- Job: upper half of the clamp that holds four 6 mm thick arm roots in a quadcopter; a second plate lies below them.
- Datum: aircraft centre, x sideways, y aft. The arms leave at 41.5° from x, in all four quarters.
- M3 screws from below at (±31, ±38.5) pass through into posts that stand on this plate, with 6.5 mm feet.
- M3 screws from below at (±41, ±28) end here. Nobody can hold a spanner above them.
- M3 screws from below at (±15.25, ±15.25) are held here too, and go on upwards to carry circuit boards. The lowest board is 4.7 mm above the plate.
- Each arm can bring 7.3 N m of upward bending to the plate's edge, 56 mm out along the arm.
- Dry outdoor use. 1,000 a year.

With the plate below, this one works as a skin: the two share each arm's 7.3 N m as push and pull. At 2.5 mm thickness their mid-planes lie 8.5 mm apart, so each skin takes about 860 N. Across the two screw holes of a lobe some 24 mm of width is left, which gives about 15 MPa. Phenolic laminate bears that easily at half the weight of aluminium, and it is routed from flat sheet.

The outline is four lobes, one over each root, with about 5 mm of laminate around the outer nut holes. Those holes and the board screws' are 4.2 mm, for press nuts set from above. The screws then pull the nuts' flanges down onto the plate instead of out of it. The post screws have 3.2 mm clearance holes. All have 0.3 mm lead-ins on both faces. A 16 mm square window, turned 45°, opens the middle.

CAD program (build123d, mm):

```python
"""Centre plate."""

from build123d import *

CORNERS = ((-1, -1), (1, -1), (1, 1), (-1, 1))  # signs of x and y in the four quarters
M3_CLEAR = 3.2
PRESS_NUT_HOLE = 4.2
LEAD_IN = 0.3  # at the mouths of holes
CENTRE_T = 2.5
STACK_PITCH = 30.5  # standard FPV board pattern
STANDOFF_AT = (31, 38.5)
ROOT_NUT_AT = (41, 28)
LOBE = ((37, 12, 8), (50.5, 28, 6), (33, 48, 6))
CENTRE_END = (20, 44, 8)
CENTRE_WINDOW = 16


def square(pitch, y=0):
    return [(a * pitch / 2, y + b * pitch / 2) for a, b in CORNERS]


def fourfold(x, y):
    return [(a * x, b * y) for a, b in CORNERS]


def both_sides(half):
    """The corners of a symmetric outline from those on its +x side."""
    return [*half, *[(-x, y, r) for x, y, r in reversed(half) if x]]


def rounded(corners):
    """A face from corners (x, y, radius)."""
    with BuildSketch(mode=Mode.PRIVATE) as shape:
        with BuildLine():
            FilletPolyline(*[c[:2] for c in corners], radius=[c[2] for c in corners], close=True)
        make_face()
    face = shape.sketch.face()
    return face if face.normal_at().Z > 0 else -face


def hole_mouths(face):
    """The rims of the screw and nut holes in a plate's face."""
    return [e for wire in face.inner_wires() for e in wire.edges() if e.is_closed and 2 * e.radius < PRESS_NUT_HOLE + 0.1]


LOBES = [*[(x, -y, r) for x, y, r in reversed(LOBE)], *LOBE]

x, y, r = CENTRE_END
outline = rounded(both_sides([(x, -y, r), *LOBES, CENTRE_END]))
with BuildPart() as plate:
    with BuildSketch():
        add(outline)
        RectangleRounded(CENTRE_WINDOW, CENTRE_WINDOW, 3, rotation=45, mode=Mode.SUBTRACT)
        with Locations(*fourfold(*STANDOFF_AT)):
            Circle(M3_CLEAR / 2, mode=Mode.SUBTRACT)
        with Locations(*fourfold(*ROOT_NUT_AT), *square(STACK_PITCH)):
            Circle(PRESS_NUT_HOLE / 2, mode=Mode.SUBTRACT)
    extrude(amount=CENTRE_T)
    chamfer([e for face in plate.faces().filter_by(Plane.XY) for e in hole_mouths(face)], LEAD_IN)

result = plate.part
```
